At the middle of a glass lifter's cross frame we need a hub that holds two bearings. Datum is the mid-plane of the four arm sockets, positive toward the operator.

The sockets are 60 mm square tubes that butt against the hub at 48 mm radius. Two 6 mm steel plates, at +30 to +36 and -36 to -30 mm, fit round it. The bearings are 80 mm outside and sit at +9 to +27 and -39 to -21 mm, with a spacer between. They go in from behind, already on a shaft whose 70 mm front flange must pass through. Behind, the equipment tray has a 120 mm opening; in front, a disc turns at +38 mm.

Upright, the rear bearing loads it with 9.8 kN and the front one with 5.4 kN the other way. Flat, the frame and pane hang from the front bearing with 5.4 kN along the axis. 300 a year, used outdoors.

The frame hangs from the front bearing when the pane is flat, so the solid shoulder belongs at the front. A 72 mm throat there leaves a 4 mm step against the bearing and lets the 70 mm flange through. At the back a circlip in an 83.5 mm groove is enough, since it doesn't carry the hanging load.

The outside is 96 mm, to meet the sockets, which leaves an 8 mm wall round the bearings. The front end stops 3 mm below the plate's face, so the weld has a corner to lie in and stays away from the turning disc. The back reaches 10 mm beyond its plate to hold the rear bearing and the groove.

S355 tube is turned to shape and welded in. Four sockets and two plates pull it out of round, so the bearing seat is bored to 79.98 mm only afterwards, in one pass for both bearings.

The model, in CadQuery:

```python
"""Bearing housing. Z runs from the glass toward the operator; the datum, the sockets' mid-plane, is at z = 78."""

import cadquery as cq

BEARING_D = 80
BEARING_W = 18
SEAT_D = BEARING_D - 0.02
REAR_BEARING_H, FRONT_BEARING_H = 39, 87
SEAT_H = FRONT_BEARING_H + BEARING_W
HOUSING_D, HOUSING_H, HOUSING_TOP, HOUSING_THROAT = 96, 32, 111, 72
CIRCLIP_GROOVE_D = 83.5
CIRCLIP_GROOVE_W = 2.65
LEAD = 1

circlip_groove = (
    cq.Workplane("XY", origin=(0, 0, REAR_BEARING_H))
    .circle(CIRCLIP_GROOVE_D / 2)
    .extrude(-CIRCLIP_GROOVE_W)
)

housing = (
    cq.Workplane("XY", origin=(0, 0, HOUSING_H))
    .circle(HOUSING_D / 2)
    .circle(HOUSING_THROAT / 2)
    .extrude(HOUSING_TOP - HOUSING_H)
    .faces("<Z")
    .workplane()
    .hole(SEAT_D, SEAT_H - HOUSING_H)
    .faces("<Z or >Z")
    .edges()
    .chamfer(LEAD)
    .cut(circlip_groove)
)

result = housing
```
